Between each two balls of a slow, greased slewing bearing goes a spacer that keeps them from rubbing on each other: the balls are 25 mm across, sixty of them on a 525 mm circle, so their centres lie 27.5 mm apart. It travels with them in a track about 25 mm across, past a 3 mm gap between the rings that it must not enter, and is fed in through a 28 mm hole; it carries only the push from ball to ball, at -20 to +50 °C, and 90,000 are needed a year.

At 90,000 a year this is a moulded part, and PA6 slides well on greased steel. The balls leave only 2.5 mm between them, so a plain disc would be thin and could tip. I cup both sides instead, with a radius of 12.6 mm, 0.1 mm more than the ball's. The spacer then reaches round the balls, which keep it upright.

It is 22 mm across, which leaves over 1 mm to the track, and 11 mm long. A solid cupped body would grow from about 3 mm thick at the middle hole to 11 mm at the rim, and would sink as it cools. A ring-shaped groove on each side leaves a hub, a 2.2 mm web and a 2.5 mm rim, all of similar thickness. The web's corners are rounded by 0.7 mm. The outside tapers both ways from its widest line, where the mould parts. A 5 mm hole runs through the middle.

The model, in OpenSCAD:

```openscad
// Spacer. Cupped on both sides, along Z.

$fn = 180;

BALL_CIRCLE = 525;
BALL = 25;
BALLS = 60;
SPACER_D = 22;
SPACER_LENGTH = 11;
SPACER_HOLE = 5;
SPACER_PLAY = 0.1;
SPACER_DRAFT = 0.2;
SPACER_HUB = 11;
SPACER_RIM = 17;
SPACER_WEB = 2.2;
SPACER_R = 0.7;

r = SPACER_D / 2;
end = SPACER_LENGTH / 2;
web = SPACER_WEB / 2;
lean = SPACER_DRAFT;

// Outlines are (radius, z), revolved about Z.
module body() {
    polygon([
        [SPACER_HOLE / 2, end],
        [r - lean, end],
        [r, 0],
        [r - lean, -end],
        [SPACER_HOLE / 2, -end]
    ]);
}

// The groove between hub and rim; its drafted walls run on past the end face.
module groove() {
    top = end + (end - web);
    offset(r = SPACER_R) offset(delta = -SPACER_R)
        polygon([
            [SPACER_HUB / 2, web],
            [SPACER_RIM / 2, web],
            [SPACER_RIM / 2 + 2 * lean, top],
            [SPACER_HUB / 2 - 2 * lean, top]
        ]);
}

// The cup that a ball sits in.
module cup() {
    translate([0, BALL_CIRCLE / 2 * sin(180 / BALLS)])
        circle(BALL / 2 + SPACER_PLAY);
}

rotate_extrude()
    difference() {
        body();
        for (side = [0, 1])
            mirror([0, side, 0]) {
                groove();
                cup();
            }
    }
```
